From the firewall of a gas turbine engine a hood of 1.5 mm stainless 304 sheet stands 40 mm forward round the top of the diffuser, just behind the compressor, and its free front edge needs stiffening against vibration and the hands of fitters. The hood's outside is an arch 413 mm wide, with its crown 218.5 mm above the engine's axis, corners of 196.5 mm radius, and straight legs that end 165 mm below the axis. Lines run inside, so that face must stay free, while outside there is room up to the firewall's outline, 450 mm wide and 243 mm above the axis; 24 are needed a year.

A sheet edge 1.5 mm thick bends easily and is sharp to lean on. I lay a flat band of 15 × 4 mm round the outside of the hood, flush with its front edge. Welded on, it makes the edge 5.5 mm thick and raises the stiffness of the 40 mm strip from 11 to 318 mm⁴, about 28 times.

The band is of 304, like the hood, so the two weld without trouble and grow alike with heat. It is cut as a straight strip about 1,018 mm long and rolled to the arch. A ring cut whole from plate would waste nearly all of a sheet more than 400 mm wide.

Its inside follows the hood all the way, from leg end to leg end, so it can be welded anywhere along its length. Outside it is 421 mm wide, which leaves 14.5 mm to the firewall's outline on each side.

The part in build123d (millimetres):

```python
"""Hood band."""

from build123d import *

WALL_SHEET = 1.5
HOOD_R, HOOD_DEPTH, HOOD_FOOT, HOOD_BAR = 205, 40, -165, (15, 4)


def outline(points, plane=Plane.XY):
    """A polygon; a third number rounds its corner."""
    with BuildSketch(plane) as sketch:
        Polygon(*[p[:2] for p in points], align=None)
        for u, v, radius in (p for p in points if len(p) == 3):
            fillet(sketch.vertices().sort_by_distance((u, v, 0))[0], radius)
    return sketch.sketch


def across(x):
    """The plane across the shaft at x: its axes are y and z."""
    return Plane.YZ.offset(x)


def arch_corners(reach):
    return [(reach, HOOD_FOOT), (reach, reach + 12, reach - 10), (-reach, reach + 12, reach - 10), (-reach, HOOD_FOOT)]


def arch(r, thick, x0, x1):
    """An upturned U round the top of the engine."""
    for reach, mode in ((r + thick, Mode.ADD), (r, Mode.SUBTRACT)):
        extrude(outline(arch_corners(reach), across(x0)), x1 - x0, mode=mode)


with BuildPart() as band:
    arch(HOOD_R + WALL_SHEET, HOOD_BAR[1], -HOOD_DEPTH, HOOD_BAR[0] - HOOD_DEPTH)

result = band.part
```
